Wheel for a push-along wooden toy, used from twelve months; four per toy, 8,000 a year.

- **Datum:** the toy's mid-plane. The body's flat side is 10 mm out from it.
- **Axle:** an 8 mm beech rod that turns with the wheel and ends square, 20.75 mm out. The wheel must locate on that end, which is knurled with flutes to let air and glue out.
- **Body:** its foot reaches 14 mm below the axle's centre and can sink 0.5 mm; it must clear the floor by 5 mm. Leave 0.5 to 1.0 mm of running play beside it, and let the wheel rub only near the axle. With the axle slid 0.75 mm outwards, the gap to the body must stay under 4 mm.
- **Room:** nothing beyond 27.5 mm from the datum. The next axle is 88 mm away.
- **Loads:** 90 N pull along the axle, at the rim too; 0.34 N·m twist; up to 111 N down.
- **Safety:** chewed, dropped and wiped; if it comes off, it must not fit a 31.7 mm cylinder.

At 44 mm across, the wheel is too big for the 31.7 mm cylinder and keeps the foot 7.5 mm off the floor.

A boss on the inner side does the rubbing. It is 14 mm across at its face and 2 mm high, and runs 0.75 mm from the body. The painted disc behind it stays clear, and the gap reaches 3.5 mm with the axle slid out.

The axle's end fixes the socket at 10 mm deep with a flat floor. The disc is 11 mm thick, so 3 mm of wood closes the outer face, 23.75 mm from the datum. The socket's 8.1 mm bore leaves 0.1 mm for glue, and a 0.5 mm chamfer catches the surplus.

It is turned from beech rod, with socket and tread in one chucking so that it runs true, then sanded and painted outside the socket. Grain along the axle glues well to the rod but is weaker across the disc, so rim pulls and drops need testing. The tread is crowned by 2 mm, and the rims are rounded to 2 mm for small hands and mouths.

The part in CadQuery (millimetres):

```python
"""Wheel. Axis along z, with the face of the boss at z = 0 and the outer face below."""

import cadquery as cq

WHEEL_D = 44
WHEEL_T = 11
CROWN = 2  # the tread falls this much to each face
RIM_R = 2
BOSS_D, BOSS_H = 14, 2  # keeps the painted face off the body
SOCKET_D, SOCKET_DEPTH = 8.1, 10  # blind glue seat for 8 mm dowel; its flat floor is the axle's stop
SOCKET_CHAMFER = 0.5  # catches surplus glue

inner, outer = -BOSS_H, -BOSS_H - WHEEL_T
rim = WHEEL_D / 2 - CROWN
section = (
    cq.Sketch()
    .segment((rim, outer), (0, outer))
    .segment((0, 0))
    .segment((BOSS_D / 2, 0))
    .segment((BOSS_D / 2 + BOSS_H, inner))
    .segment((rim, inner))
    .arc((rim, inner), (WHEEL_D / 2, (inner + outer) / 2), (rim, outer))
    .assemble()
    .vertices(">X")
    .fillet(RIM_R)
    .reset()
)
wheel = (
    cq.Workplane("XZ")
    .placeSketch(section)
    .revolve(360, (0, 0, 0), (0, 1, 0))
    .faces(">Z")
    .workplane(origin=(0, 0, 0))
    .cskHole(SOCKET_D, SOCKET_D + 2 * SOCKET_CHAMFER, 90, depth=SOCKET_DEPTH)
)

result = wheel
```
